Six thousand times a year we need the friction lining for a motor's holding brake. It belongs on a steel disc 1.9 mm thick, whose rim has twelve lugs, 29 mm from the axis at their roots and 31.3 mm at their tips. Springs clamp the lined disc between two flat steel faces with 655 N. It must hold at least 10 N m even when the friction has dropped to 0.28. With the brake open the faces stand 5.1 mm apart, and 0.2 mm of that must stay free in all. Posts around the disc leave a circle of 67 mm. The shaft turns at 5000 rpm with the brake open, at around 100 °C.

Two faces at 0.28 need a mean radius of 10 N m / (2 × 0.28 × 655 N) = 27 mm. A ring from 54 to 66 mm diameter gives 30 mm and 11 N m, and its outside keeps 0.5 mm off the posts. Over 1130 mm² the pressure is 0.6 MPa.

A lining glued on each side would add two glue lines to a stack that has only 0.2 mm to spare. I press phenolic friction compound hot round the disc's rim instead, in one piece. It fills the spaces between the lugs, which then carry the torque by shape, and closes outside their tips with 1.7 mm of material.

After moulding, both sides are faced to leave 1.5 mm over the steel. The whole is 4.9 mm thick, which leaves the 0.2 mm.

CAD program (CadQuery, mm):

```python
"""Brake lining. Pressed round the disc's rim in one piece, and faced on both sides afterwards: there is no glue line."""

import math
import cadquery as cq

DISC_D, DISC_T, LINING_BORE, LINING_T = 66, 1.9, 54, 1.5
CARRIER_ROOT, CARRIER_TIP = 29, 31.3  # lugs on the disc's rim key the lining
SPLINE_TEETH = 12


def polar(r, angle):
    return r * math.cos(math.radians(angle)), r * math.sin(math.radians(angle))


def ring(inner_d, outer_d, start, end):
    return cq.Workplane("XY").workplane(offset=start).circle(outer_d / 2).circle(inner_d / 2).extrude(end - start)


def spun(point, angle):
    c, s = polar(1, angle)
    return point[0] * c - point[1] * s, point[0] * s + point[1] * c


def carrier_corners():
    lug = [(CARRIER_ROOT, -5), (CARRIER_TIP, -3.5), (CARRIER_TIP, 3.5), (CARRIER_ROOT, 5)]
    return [spun(p, k * 360 / SPLINE_TEETH) for k in range(SPLINE_TEETH) for p in lug]


def make_brake_disc():
    return cq.Workplane("XY").polyline(carrier_corners()).close().extrude(DISC_T).edges("|Z").fillet(1)


stock = 0

result = ring(LINING_BORE, DISC_D, -LINING_T - stock, DISC_T + LINING_T + stock).cut(make_brake_disc())
```
